Behind the brake of a robot's joint drive, a ring-shaped encoder board must sit square and central over a magnet ring that turns with the motor shaft. From the brake's rear face, which is 91 mm across with a 44.4 mm register 1.5 mm deep, the magnet ring of 40 mm ends at 5.5 mm and needs a 0.5 mm air gap to the board; a cap with a 52 mm bore clamps the board by three M2 screws on a 47 mm circle and reaches 1.2 mm past it toward the brake. Three M3 screws on an 83.5 mm circle clamp the whole motor stack from this end, leads pass in a 6 mm slot that runs 7 mm in from the edge, midway between two screws of each circle, and the yearly need is 1,200.

The air gap decides the height: the board's seat lies 6 mm from the brake, 0.5 mm beyond the magnet ring.

I turn the mount from 6061 bar, since aluminium doesn't draw off the magnets' field. A spigot of 44.37 mm, 1.2 mm long, centres it in the brake. At the other end a hub of 51.97 mm centres the cap. The bore is 42 mm, 1 mm clear of the magnet ring all round.

A flange 2 mm thick spreads out to 91 mm under the heads of the three stack screws. The hub's wall of about 5 mm takes the M2 threads, which are tapped right through. The lead slot is cut through the flange only.

CAD program (FreeCAD, mm):

```python
"""Shoulder encoder mount. The brake's rear face lies at z = -70.6, and the encoder board's seat 6 mm below it, at z = -76.6."""

import math
import FreeCAD as App
import Part
from FreeCAD import Vector

SLIP = 0.03
CLEARANCE = {2: 2.4, 2.5: 2.9, 3: 3.4, 4: 4.5, 6: 6.6}
MOUNT_FLANGE = 2
MOUNT_HEIGHT = 6
MOUNT_WALL = 5
SPIGOT = 1.2
BREAK = 0.3

brake_foot = -70.6
carrier = 91
stator = 76
stack = 3
encoder = 42
notch = 6
stack_circle = (carrier + stator) / 2


def polar(radius, angle):
    return radius * math.cos(math.radians(angle)), radius * math.sin(math.radians(angle))


def circle_of(diameter, count, start=0):
    return [polar(diameter / 2, start + 360 * k / count) for k in range(count)]


def holes(d, points, z, depth):
    """A group of through holes that start at z and run up."""
    return [Part.makeCylinder(d / 2, depth, Vector(x, y, z)) for x, y in points]


def lead_notch(z):
    """The way of the motor's leads along the cartridge."""
    x0, x1, r = (stator + notch) / 2 + 0.5, carrier, notch / 2
    end = Part.Arc(Vector(x0, r, z), Vector(x0 - r, 0, z), Vector(x0, -r, z)).toShape()
    sides = Part.makePolygon([Vector(x0, -r, z), Vector(x1, -r, z), Vector(x1, r, z), Vector(x0, r, z)])
    return Part.Face(Part.Wire([end] + sides.Edges))


def mount_profile():
    """Its spigot centres it in the brake, and its hub centres the tail cap."""
    r, rim, top = encoder / 2, carrier / 2, brake_foot
    spigot, hub = r + SPIGOT - SLIP / 2, r + MOUNT_WALL - SLIP / 2
    profile = [
        (r, top + SPIGOT),
        (spigot - BREAK, top + SPIGOT),
        (spigot, top + SPIGOT - BREAK),
        (spigot, top),
        (rim - BREAK, top),
        (rim, top - BREAK),
        (rim, top - MOUNT_FLANGE),
        (hub, top - MOUNT_FLANGE),
        (hub, top - MOUNT_HEIGHT + BREAK),
        (hub - BREAK, top - MOUNT_HEIGHT),
        (r, top - MOUNT_HEIGHT),
    ]
    points = [Vector(x, 0, z) for x, z in profile]
    return Part.Face(Part.makePolygon(points + points[:1]))


stack_bolts = circle_of(stack_circle, 3, 60)
encoder_bolts = circle_of(encoder + MOUNT_WALL, 3, 60)

mount = mount_profile().revolve(Vector(0, 0, 0), Vector(0, 0, 1), 360)
mount = mount.cut(holes(CLEARANCE[stack], stack_bolts, brake_foot - MOUNT_FLANGE, MOUNT_FLANGE))
mount = mount.cut(holes(2, encoder_bolts, brake_foot - MOUNT_HEIGHT, MOUNT_HEIGHT))
mount = mount.cut(lead_notch(brake_foot).extrude(Vector(0, 0, -MOUNT_FLANGE)))

result = mount
Part.show(result)
```
